Needed: 1,000 a year, two in each robot. At each joint a cable bundle passes from the arm into a housing that turns against it, and this part lines that passage. Heights count from the arm's outer face.

- Arm: a 56 mm hole through a 10 mm wall.
- Housing: a coaxial 56 mm bore that starts 3 mm away at one joint and 4 mm at the other, in walls 5 and 4.5 mm thick. It turns ±140° and must not rub.
- A foil on the arm's face leaves a 63 mm circle free.
- The bundle is a greased sleeve 27 mm across that twists and sways. Its plugs, up to 24 mm wide, pass first, one after another beside the lines.
- No 1 mm wire may get in through the gap.
- It is fitted by hand, from outside only.

Cables slide on this part and it has to snap in, so I choose acetal: slippery, and springy enough for fingers. At 1,000 a year, turning from rod needs no mould.

A flange 62 mm across and 1.5 mm thick sits inside the foil's circle. Above it a spigot 55 mm across reaches 9 mm up, right through either housing's wall. The gap to the 56 mm bore is 0.5 mm all round, which keeps out the wire without touching.

The bore is 48 mm, which leaves room for plugs beside the lines, and its mouths are chamfered for the cables.

Below the flange, twelve slits 6 mm wide cut the skirt into fingers 1.2 mm thick. Their barbs are 56.8 mm across and spring out 10.3 mm down, just behind the wall. To enter, each finger bends 0.4 mm, which strains its root by about 1%. A thumb can push it home.

The part in CadQuery (millimetres):

```python
"""Cable bush. Lines the harness's way through a joint, and shuts the gap. Its skirt is slit into fingers that a thumb pushes in."""

import cadquery as cq

LEAD_IN = 0.5
CABLE_HOLE = 56
ARM_FLANGE = 10
BUSH_BORE, BUSH_FLANGE, BUSH_LIP, BUSH_SPIGOT, BUSH_GAP = 48, 62, 1.5, 9, 0.5
BARB, BARB_LENGTH, FINGERS, FINGER_T, FINGER_ROOT, FINGER_SLIT = 0.4, 2.5, 12, 1.2, 1, 6


def bush_profile():
    """Flange on z = 0. Below it the skirt, whose barb springs out behind the arm's wall; above it the spigot, which turns in the housing's bore."""
    r, seat, flange, neck = BUSH_BORE / 2, CABLE_HOLE / 2 - 0.05, BUSH_FLANGE / 2, -ARM_FLANGE - 0.3
    barb, end, spigot, finger = CABLE_HOLE / 2 + BARB, neck - BARB_LENGTH, CABLE_HOLE / 2 - BUSH_GAP, seat - FINGER_T
    skirt = [(seat - 0.3, end), (barb, neck - 0.4), (barb, neck), (seat, neck), (seat, 0), (flange, 0)]
    top = [(flange, BUSH_LIP), (spigot, BUSH_LIP), (spigot, BUSH_SPIGOT - LEAD_IN), (spigot - LEAD_IN, BUSH_SPIGOT)]
    inside = [(r + 1.5, BUSH_SPIGOT), (r, BUSH_SPIGOT - 1.5), (r, 1 - FINGER_ROOT), (r + 1, -FINGER_ROOT), (finger, -FINGER_ROOT), (finger, end)]
    return skirt, top, inside


skirt, top, inside = bush_profile()
bush = cq.Workplane("XZ").polyline(skirt + top + inside).close().revolve(360, (0, 0, 0), (0, 1, 0))
slits = (
    cq.Workplane("XY", origin=(0, 0, -FINGER_ROOT))
    .polarArray(CABLE_HOLE / 2, 0, 360, FINGERS)
    .rect(2 * FINGER_SLIT, FINGER_SLIT)
    .extrude(-2 * ARM_FLANGE)
)

result = bush.cut(slits)
```
